The lower arm of a water-driven paddle turns about a fixed upright pin. This hub joins arm and pin, carries the paddle's weight, and works two centring springs.

Datum: pin axis, hub's lowest level; the arm points to -x.

- Pivot: spherical bearing, outer ring 19 x 6, ball 16, centred at height 3. The pin rises to 9.5.
- Arm: tube 20 across with a 19.5 end, axis at height 14, starting at x -13. It must come off.
- Springs: they press on two collars, 24 across, that face each other along y at x 46, height 20. An upright 5 mm pin at x 39 must stand between them, up to height 24.
- A plate lies 4 below.
- Swing: 15° each way, 1.5 times a second.
- Loads: 107 N from the springs, 75 N sideways, 21 N of weight.
- Under fresh water.
- One a year.

One block of 6061-T6, milled, keeps arm, bearing and spring pin in fixed relation.

The block is 28 x 28 and reaches 35 behind the pivot. A 19.5 socket, 22 deep, takes the arm, and a 5 mm cross bolt at x -24 holds it. The socket ends 3.5 short of the bearing seat.

The bearing is pressed in from below, with 0.02 of interference, against a shoulder round a 16 bore. The paddle's weight pushes the ring onto that shoulder, so no clip is needed. The bore lets the pin's tip through.

A lever, 7 thick, tapers from radius 14 to 5 at x 39. The collars reach down to height 8, so it passes 1 mm below them. The 5 mm dowel is pressed through it and stands up between the collars. At height 20 the springs bend the dowel with 107 × 13 = 1.4 N m, or 113 MPa.

The model, in build123d:

```python
"""Tail hub."""

from functools import cache
from math import acos, cos, degrees, radians, sin
from build123d import *

lead_in = 0.4
play = 0.1
tight = 0.02  # interference of the bearing's outer ring and of a dowel
pitch = {3: 0.5, 4: 0.7, 5: 0.8, 6: 1.0}
housing_z = 422
spacer_t = 2
end_thread = 10
clutch_w = 10
disc_hub_h = 14
disc_hub_z = housing_z - spacer_t - disc_hub_h
clutch_z = {"Lower pinion": disc_hub_z - 2 * clutch_w - spacer_t, "Upper pinion": disc_hub_z - clutch_w}
gears_z = clutch_z["Lower pinion"]
sector_z = gears_z + 1
sector_dowels, sector_screws = [(22, 0), (43, 0)], [(32.5, s * 8) for s in (-1, 1)]
arm_z = (44, 378)
arm_start = 13
block_w, block_l, block_bolt_x, socket_d, socket_lead = 28, 35, 24, 19.5, 1  # arm hubs
rocker_r, rocker_t = 36, sector_z - (arm_z[1] - block_w / 2)
eye_od = 19
eye_w = 6
ball_d = 16
tail_r = 39
tail_t = 7
tail_end_r = 5
tail_pin_d = 5
X = Vector(1, 0, 0)
Y = Vector(0, 1, 0)
Z = Vector(0, 0, 1)
UP = (Align.CENTER, Align.CENTER, Align.MIN)
CUT = Mode.SUBTRACT


def polar(r, angle, z=0):
    return Vector(r * cos(radians(angle)), r * sin(radians(angle)), z)


def at(point, z_dir=Z, x_dir=None):
    return Location(Plane(origin=point, x_dir=x_dir, z_dir=z_dir))


def level(points, z):
    return Locations(*[(x, y, z) for x, y in points])


def round_bar(d, z0, z1, mode=Mode.ADD):
    with Locations((0, 0, z0)):
        Cylinder(d / 2, z1 - z0, align=UP, mode=mode)


def bore(d, deep):
    """A hole down from the current locations."""
    round_bar(d, -deep, 0, CUT)


def drill_depth(size, thread):
    return thread + 3 * pitch[size]


def tapped(size, thread):
    """A blind tapped hole down from the current locations."""
    bore(size, thread)
    bore(size - pitch[size], drill_depth(size, thread))


def rims(part, *sizes):
    """The circular edges about Z that have the given (diameter, height)."""
    return [e for e in part.edges().filter_by(GeomType.CIRCLE)
            if any(abs(e.radius - d / 2) + (e.arc_center - Z * z).length < 1e-3 for d, z in sizes)]


def taper(r0, r1, span, angle=0):
    """The outline round two circles: one at the origin, the other span away."""
    lean = degrees(acos((r0 - r1) / span))
    tip = polar(span, angle)
    with BuildSketch() as outline:
        Polygon(polar(r0, angle - lean), tip + polar(r1, angle - lean), tip + polar(r1, angle + lean), polar(r0, angle + lean), align=None)
        Circle(r0)
        with Locations(tip):
            Circle(r1)
    return outline.sketch


@cache
def block_section():
    with BuildSketch() as section:
        Rectangle(block_l, block_w, align=(Align.MAX, Align.CENTER))
        Circle(block_w / 2)
    return section.sketch


@cache
def lever_section(r, end_r):
    """An arm hub together with its lever."""
    block, lever = block_section(), taper(block_w / 2, end_r, r)
    with BuildSketch() as section:
        add([block, lever])
    return section.sketch


def arm_hub(r, end_r, lever_t, mouth, dowels, threads):
    """The pivot bearing goes in from the face at the height of mouth."""
    seat = min(mouth, block_w - eye_w)
    with BuildPart() as hub:
        extrude(block_section(), block_w)
        extrude(lever_section(r, end_r), lever_t)
        Hole(ball_d / 2)
        round_bar(eye_od - tight, seat, seat + eye_w, CUT)  # N7
        chamfer(rims(hub, (eye_od - tight, mouth)), lead_in)
        with level(dowels, lever_t):
            Hole((tail_pin_d - tight) / 2)
        for x, y in threads:
            with Locations((x, y, lever_t)):
                tapped(5, end_thread)
        with Locations(at((-block_l, 0, block_w / 2), -X)):
            CounterSinkHole(socket_d / 2, socket_d / 2 + socket_lead, block_l - arm_start, 90)
        with Locations(at((-block_bolt_x, block_w / 2, block_w / 2), Y)):
            bore(5 + play, block_w)
    return hub.part


hubs = {"Tail hub": (tail_r, tail_end_r, tail_t, 0, [(tail_r, 0)], []),
        "Rocker hub": (rocker_r, block_w / 2, rocker_t, block_w, sector_dowels, sector_screws)}

result = arm_hub(*hubs['Tail hub'])
```
